Inside a hose reel's tubular steel core, bore 146 mm, a disc has to carry the drive. A clutch 98 mm in diameter bolts to it with four M6 on an 80 mm circle and passes 34 N·m. From the other face, two 6 mm drive pins of a slip ring enter on a 32 mm circle, in line with two of the M6. The hose pulls on the core with 405 N, as much as 61 mm to one side of the disc. Wash water reaches it. We need 150 a year, as light as is sensible.

The torque is small: 34 / 0.04 / 4 = 213 N on each clutch screw. The sideways pull decides the thickness. It tilts the disc with 25 N·m, and between clutch edge and core this bends it by roughly 25,000 / (π × 56²) × 24 × 2.1 / 2.67 = 48 MPa at 4 mm, with the holes counted in. That suits S235.

It is laser-cut flat, 145.7 mm across, so it drops into the core with 0.3 mm to spare and is welded round its edge, then painted.

Eight 22 mm holes on a 112 mm circle save about 95 g and leave 21 mm of metal between them. The clutch screws pass 6.6 mm holes, which let the disc sit 0.3 mm off centre. The slip ring's pins have 10 mm holes, 2 mm clear all round. In 6.2 mm holes, only 0.1 mm clear, they could force its rotor sideways at every turn: the screws between clutch and winch can add 0.3 mm, the winch's fit in the boom's side plate 0.2 mm and the slip ring's mounting 0.5 mm, 1.3 mm in all. The other 0.7 mm is for the two side plates that carry winch and slip ring, which are welded in separately and can stand out of line; the 7 degrees of play either way that this gives do a slip ring no harm.

The model, in CadQuery:

```python
"""Reel web."""

import cadquery as cq

CLEAR = {3: 3.4, 4: 4.5, 5: 5.5, 6: 6.6, 8: 9, 10: 11}
REEL_CORE_D = 150
REEL_T = 2
WEB_T = 4
CLUTCH_CIRCLE = 80
SLIP_DOGS = 32

web = (
    cq.Workplane("XY")
    .circle((REEL_CORE_D - 2 * REEL_T - 0.3) / 2)
    .extrude(WEB_T)
    .faces(">Z").workplane()
    .polarArray(SLIP_DOGS / 2, 0, 360, 2)
    .hole(10)  # 2 clear all round the slip ring's pins, so that they never force its rotor sideways
    .faces(">Z").workplane()
    .polarArray(CLUTCH_CIRCLE / 2, 0, 360, 4)
    .hole(CLEAR[6])
    .faces(">Z").workplane()
    .polarArray(112 / 2, 22.5, 360, 8)
    .hole(22)
)

result = web
```
